A gearmotor turns this worm at 375 rpm with up to 0.126 N m, and it drives a 25-tooth wheel, cut to match, on a crossing axis 9.2 mm away in the knuckle of a prosthetic hand. Along its axis from the point nearest the wheel's axis, a 2.5 mm bush lies from 3.3 to 5 mm and a set screw's flat end at 5.33 mm; the other way, a 3 mm bush lies from 3.63 to 6.33 mm, its flange taking thrust, then a coupling from 6.6 mm with a D bore for a 3 mm shaft flatted 1 mm from centre, which the motor's shaft fills from 10 mm; the chamber is 7 mm wide. The wheel gives 1.1 N m and must hold 4.5 N m standing, without current, in grease; 750 are needed a year.

To hold without current, the lead angle must stay under the friction angle. A single-start thread of 1.58 mm lead on a 5.8 mm pitch diameter gives 4.9 degrees. It is a stub thread, 6.5 mm over the crest and 4.65 mm at the root, and clears the chamber by 0.25 mm.

The wheel's pitch diameter is then 12.5 mm, so the thrust is 175 N at work and 720 N standing. One way, the worm's end bears on the set screw. I chamfer it to a face 1.65 mm across: friction acts on a small radius, and the pressure is 82 MPa, or 335 MPa standing. The other way, a 4.4 mm shoulder runs on the bush's flange.

These pressures and the sliding teeth need hard steel: 100Cr6, turned and threaded in one chucking, hardened, then ground on journals, shoulder and pivot. The tail has a flat 3.3 mm long for the coupling.

The model, in build123d:

```python
"""Worm. Single start, right hand, 20 degree flanks; at z = 0 the groove faces +X."""

import math
from build123d import *

LEAD_IN = 0.3
MODULE = 0.5
WORM_PITCH_D = 5.8
WORM_HALF = 3
LEAD_ANGLE = math.degrees(math.asin(MODULE / WORM_PITCH_D))  # under 5 degrees: it holds a grip without current
WORM_LEAD = math.pi * MODULE / math.cos(math.radians(LEAD_ANGLE))
WORM_D, WORM_ROOT, WORM_GAP = 6.5, 4.65, 0.33  # a stub thread: 1.4 teeth in mesh
WORM_JOURNALS, WORM_SHOULDER, SHOULDER_Z, WORM_TOP, WORM_TAIL, FLAT_START, D_FLAT = (3, 2.5), 4.4, -3.6, 5.3, -9.8, -6.5, 1
BUSH_PLAY = 0.05
CUT = Mode.SUBTRACT


def outline(points):
    """A face through these corners, in any order of turning."""
    area = sum(a[0] * b[1] - a[1] * b[0] for a, b in zip(points, [*points[1:], points[0]]))
    return Face(Wire.make_polygon(points if area > 0 else points[::-1]))


def turned(profile):
    """A solid about Z from corners (diameter, z)."""
    return Solid.revolve(Plane.XZ * outline([(d / 2, z) for d, z in profile]), 360, Axis.Z)


def broken(profile, *corners, by=LEAD_IN):
    """A turned profile with these corners chamfered."""
    out = []
    for k, (d, z) in enumerate(profile):
        if k in corners:
            for other in (profile[k - 1], profile[(k + 1) % len(profile)]):
                f = by / math.hypot((other[0] - d) / 2, other[1] - z)
                out.append((d + (other[0] - d) * f, z + (other[1] - z) * f))
        else:
            out.append((d, z))
    return out


WORM_SHANK, WORM_NECK, PIVOT_EDGE = WORM_JOURNALS[0] - BUSH_PLAY, WORM_JOURNALS[1] - BUSH_PLAY, 0.4
WORM_PROFILE = broken([(0, WORM_TAIL), (WORM_SHANK, WORM_TAIL), (WORM_SHANK, SHOULDER_Z), (WORM_SHOULDER, SHOULDER_Z), (WORM_SHOULDER, -WORM_HALF), (WORM_D, -WORM_HALF),
                       (WORM_D, WORM_HALF), (WORM_NECK, WORM_HALF), (WORM_NECK, WORM_TOP), (0, WORM_TOP)], 1, 8, by=PIVOT_EDGE)

root, out = WORM_ROOT / 2, WORM_D / 2 + 0.1
wide = WORM_GAP / 2 + (out - root) * math.tan(math.radians(20))
section = Plane.XZ * outline([(root, -WORM_GAP / 2), (out, -wide), (out, wide), (root, WORM_GAP / 2)])
groove = Solid.sweep(section, Wire([Edge.make_helix(WORM_LEAD, WORM_LEAD, root)]), is_frenet=True)
with BuildPart() as worm:
    add(Rot(0, 0, 37) * turned(WORM_PROFILE))
    for k in range(-3, 3):
        add(Pos(0, 0, k * WORM_LEAD) * groove, mode=CUT, clean=False)
    with Locations((D_FLAT, 0, FLAT_START)):
        Box(2, 4, 5, align=(Align.MIN, Align.CENTER, Align.MAX), mode=CUT)

result = worm.part
```
